The panel frame of a vacuum lifter turns on a spindle and locks every quarter turn. One plate must tie the spindle to the frame and take the locking pin.

Datum: the spindle axis and the frame's front face, seen from the front.
- Frame opening: 310 x 310 mm, between 50 mm square steel tubes.
- Spindle flange: seats from behind, 35 mm behind the datum face. It has a 44.94 mm pilot and six M8 screws on a 68 mm circle, at 15 degrees and every 60, reaching 9.5 mm past the seat.
- A carrier sweeps past 23 mm behind the datum face.
- Locking pin: 10 mm, straight below the axis at 118 mm radius, its tip 33 mm behind the datum face. It holds 200 N m.
- An 8 mm vacuum tube passes from front to rear, at a slant, in the lower left corner, about 124 mm left of the axis and 121 mm below it.
- Panel weight 3.9 kN, up to 50 mm off centre.
- 300 a year, outdoors.

Between the flange seat and the sweeping carrier there are 12 mm. A 10 mm S355 plate leaves 2 mm of running gap and gives the M8 screws 9.5 mm of thread, so no nuts are needed in front. It fills the 310 mm opening and is welded to all four tubes.

The locking pin carries 200 / 0.118 = 1.7 kN. It enters 8 mm, about 7 of them full diameter, so the hole's edge sees 1,700 / (10 x 7) = 24 MPa. The four holes are 10.5 mm, so the pin drops in easily, at the price of about a quarter of a degree of play.

The tube passes through a 32 x 16 mm slot near the corner. A 16 mm sight hole lies 6 mm outside the pin's track, where it cannot make a false stop.

The outline, the slot and the sight hole are laser cut. The pin and screw holes are drilled in one jig and the 45 mm pilot is bored from them, which keeps the quarter stops true to the axis.

CAD program (build123d, mm):

```python
"""Index plate. z = 0 is its rear face, the spindle flange's seat, 35 mm behind the datum face; z points to the front."""

import math
from build123d import *

FRAME = 410
TUBE = 50
OPENING = FRAME - 2 * TUBE
INDEX_T = 10
INDEX_CORNER = 9
INDEX_R, INDEX_HOLE = 118, 10.5
HOSE_SLOT, HOSE_SLOT_R, HOSE_SLOT_ANGLE = (32, 16), 176, 225
SIGHT_HOLE, SIGHT_AT = 16, (-70, 118)  # set outside the track of the index pin, where it makes no false stop
FLANGE_PCD = 68
FLANGE_HOLES = [30 + 60 * k for k in range(6)]
PILOT_D = 45
M8 = (8, 1.25, 6.8)


def polar(radius, degrees):
    return radius * math.cos(math.radians(degrees)), radius * math.sin(math.radians(degrees))


def index_blank():
    with BuildSketch() as blank:
        Rectangle(OPENING, OPENING)
        chamfer(blank.vertices(), INDEX_CORNER)
        with Locations(polar(HOSE_SLOT_R, HOSE_SLOT_ANGLE)):
            SlotOverall(*HOSE_SLOT, rotation=HOSE_SLOT_ANGLE, mode=Mode.SUBTRACT)
        with Locations(SIGHT_AT):
            Circle(SIGHT_HOLE / 2, mode=Mode.SUBTRACT)
    return blank.sketch


with BuildPart() as plate:
    extrude(index_blank(), INDEX_T)
    Hole(PILOT_D / 2)
    with PolarLocations(INDEX_R, 4):
        Hole(INDEX_HOLE / 2)
    with Locations(*[polar(FLANGE_PCD / 2, a + HOSE_SLOT_ANGLE) for a in FLANGE_HOLES]):
        Hole(M8[0] / 2)

result = plate.part
```
